Inside a transceiver plug, this anchor passes a 125 N pull from a fibre cable's aramid yarn and 3.0 mm jacket, 2.1 inside, into a split metal body, while eight loose fibres run through it untouched: at its front face they lie about 1.9 wide and 0.4 high, 0.3 off its axis, and 7.6 behind it they are gathered to a bundle of 1.0 x 0.5. With x = 0 at its front face, it is held and kept from turning by a hexagonal groove in the body, 7.2 across flats and 1.6 long at its floor; behind that the body's bore is 5.6, where a conductive O-ring of 4 x 1 must bond the two. A ring will be crimped to a 4.0 bore over the yarn from x = 3.8 to 7.6, and to 2.8 over the jacket from x = 8.6 to 11.8; 200,000 are needed a year.

Turning from 7 mm hexagon bar gives the keyed flange for free, and free-cutting brass C360 suits the grooves and small bores.

- The flange is 1.4 thick, which leaves 0.2 of end play in the groove.
- The O-ring's groove is 4.0 across at its floor. In the 5.6 bore that leaves 0.8 for a 1.0 cord, a 20% squeeze.
- A 5.0 collar stops the crimp ring at x = 3.8.
- The stem is 3.9, with three grooves 0.6 wide and 0.15 deep for the yarn to be pressed into. At the first groove, over the 2.5 entry bore, 5.3 mm² carries 125 N at 24 MPa. The ring's crimped bore is 4.0, so a 4.0 stem would leave the yarn no room on the lands between the grooves: it would be cut there, or hold the ring open. The 3.9 stem gives the yarn 0.05 a side, or 0.6 mm², enough for four yarns of 1580 dtex (0.44 mm² of solid aramid); check it against the cable's own yarn.
- A 2.1 spigot goes inside the jacket and backs up its crimp, so the crimp cannot pinch the fibres. Its 1.9 mm² would see 65 MPa if it took the whole pull.
- The spigot's bore is 1.4, against the bundle's diagonal of 1.12. It begins at x = 4.9, where the fibres are not yet fully gathered: their farthest corner is 0.64 off the axis there, against the bore's 0.7. At the front face that corner is 1.07 off, so the entry bore is 2.5, which reaches 1.25. Both ends of the bore are chamfered to spare the fibres.

CAD program (OpenSCAD, mm):

```openscad
/*
Crimp base. A hexagon flange, which keys it in the shells; a collar for the O-ring, which stops the crimp ring; a grooved stem for the yarn; a spigot inside the jacket.
x is measured from the plug's nose: the flange's front face, the brief's x = 0, is at x = 61.8.
*/

$fn = 96;
eps = 0.01;

PLAY = 0.1;

FLANGE_X = 61.8;
FLANGE_T = 1.4;
FLANGE_AF = 7;
COLLAR_D = 5;
STEM_D = 3.9;  // the stem leaves the yarn 0.05 a side in the ring's 4.0 bore
STEM_END = 69.4;

SPIGOT_D = 2.1;  // the spigot carries the jacket's crimp, so that the fibres stay free
SPIGOT_END = 74;
BORE = 1.4;
ENTRY_D = 2.5;
ENTRY_END = 66.4;

GROOVES = 3;
GROOVE_X = 66;
GROOVE_PITCH = 1.1;
GROOVE_W = 0.6;
GROOVE_D = 3.6;
BREAK = 0.2;

GLAND_X = 63.7;
GLAND_W = 1.3;
GLAND_D = 4;  // the floor of the O-ring's groove
RING_X = 65.6;

function lean(height, angle) = height * tan(angle);

function rect(x0, x1, y0, y1) = [[x0, y0], [x1, y0], [x1, y1], [x0, y1]];

// Stands the z axis along x, with x along y.
module along_x() {
    rotate([90, 0, 90]) children();
}

// A profile [x, radius] turned about the x axis.
module turned(profile) {
    along_x()
        rotate_extrude()
            polygon([for (p = profile) [p[1], p[0]]]);
}

module crimp_base() {
    difference() {
        union() {
            along_x()
                translate([0, 0, FLANGE_X])
                    cylinder(d = FLANGE_AF / cos(30), h = FLANGE_T, $fn = 6);
            turned([
                [FLANGE_X, 0],
                [FLANGE_X, COLLAR_D / 2],
                [RING_X, COLLAR_D / 2],
                [RING_X, STEM_D / 2],
                [STEM_END, STEM_D / 2],
                [STEM_END + (STEM_D - SPIGOT_D) / 2, SPIGOT_D / 2],
                [SPIGOT_END, SPIGOT_D / 2],
                [SPIGOT_END, 0]
            ]);
        }

        turned(rect(GLAND_X, GLAND_X + GLAND_W, GLAND_D / 2, COLLAR_D));

        for (k = [0 : GROOVES - 1]) {
            x = GROOVE_X + k * GROOVE_PITCH;
            turned(rect(x, x + GROOVE_W, GROOVE_D / 2, STEM_D));
        }

        turned([
            [FLANGE_X - eps, 0],
            [FLANGE_X - eps, ENTRY_D / 2 + BREAK + eps],
            [FLANGE_X + BREAK, ENTRY_D / 2],
            [ENTRY_END, ENTRY_D / 2],
            [ENTRY_END + lean((ENTRY_D - BORE) / 2, 31), BORE / 2],
            [SPIGOT_END - PLAY, BORE / 2],
            [SPIGOT_END + eps, BORE / 2 + PLAY + eps],
            [SPIGOT_END + eps, 0]
        ]);
    }
}

crimp_base();
```
